I need the block that carries a gripper's finger bar off its shaft. Take the shaft's axis as datum. The 25 mm shaft has a flat 10 mm from the axis, 15 mm wide and 51 mm long. The bar's back face lies parallel to it, 44 mm from the axis, and reaches from 15 mm above the axis to 30 mm below.

Two M8 screws, 30 mm apart along the shaft, come through the bar into the shaft and are tightened to 25 N m. Midway between them the bar has a slip hole for a 6 mm dowel, which must locate it.

Each jaw has two such blocks. Count on one of them taking the whole stall torque of 92 N m about the shaft. The tool works in fertiliser dust. That makes 96 a year.

The gap from flat to bar is 44 − 10 = 34 mm, and that height is the only outside size that must be exact. I therefore take 50 × 25 mm 6061 bar as it comes, cut it, face it to 34 mm, drill it, anodise it and ream the dowel's hole last; a drill alone would leave that hole too wide to grip the dowel.

The 50 mm side lies along the shaft and fits the 51 mm flat with 1 mm to spare. The 25 mm side stays within the bar's height.

The screws pass through 9 mm holes and squeeze bar, block and shaft together. Each pulls about 25/(0.2 × 0.008) = 15.6 kN. Before the block could rock over the edge of the flat, 7.5 mm from its middle, it would take 31.2 × 7.5 = 234 N m, well over 92.

The dowel is pressed into a blind 5.98 mm hole, 11 mm deep, on the bar's side. It stays in the block when the bar comes off.

CAD program (FreeCAD, mm):

```python
"""Arm block.

The origin is the middle of the face on the shaft's flat, 10 mm from the shaft's axis; X runs along the shaft, Z toward the bar.
"""

import FreeCAD as App
import Part
from FreeCAD import Vector

DOWEL_D = 6
DOWEL_SUNK = 10
DOWEL_FIT = 0.02
BAR_X = 54
BAR_T = 20
ARM_L = 50
ARM_W = 25
ARM_SCREWS = 30  # two M8 and a dowel in each block
FLAT_X = 10
ARM_H = BAR_X - BAR_T / 2 - FLAT_X
CLEAR = {4: 4.5, 5: 5.5, 6: 6.6, 8: 9, 10: 11}
LEAD_IN = 0.5


def hole(part, top, d, depth, lead=0.0):
    part = part.cut(Part.makeCylinder(d / 2, depth, top - Vector(0, 0, depth)))
    if lead:
        part = part.cut(Part.makeCone(d / 2, d / 2 + lead, lead, top - Vector(0, 0, lead)))
    return part


def blind(part, top, d, depth, lead=0.0):
    part = hole(part, top, d, depth, lead)
    tip = 0.3 * d
    return part.cut(Part.makeCone(0, d / 2, tip, top - Vector(0, 0, depth + tip)))


block = Part.makeBox(ARM_L, ARM_W, ARM_H, Vector(-ARM_L / 2, -ARM_W / 2, 0))
for x in (-ARM_SCREWS / 2, ARM_SCREWS / 2):
    block = hole(block, Vector(x, 0, ARM_H), CLEAR[8], ARM_H, LEAD_IN)
block = blind(block, Vector(0, 0, ARM_H), DOWEL_D - DOWEL_FIT, DOWEL_SUNK + 1, LEAD_IN)

result = block.removeSplitter()
Part.show(result)
```
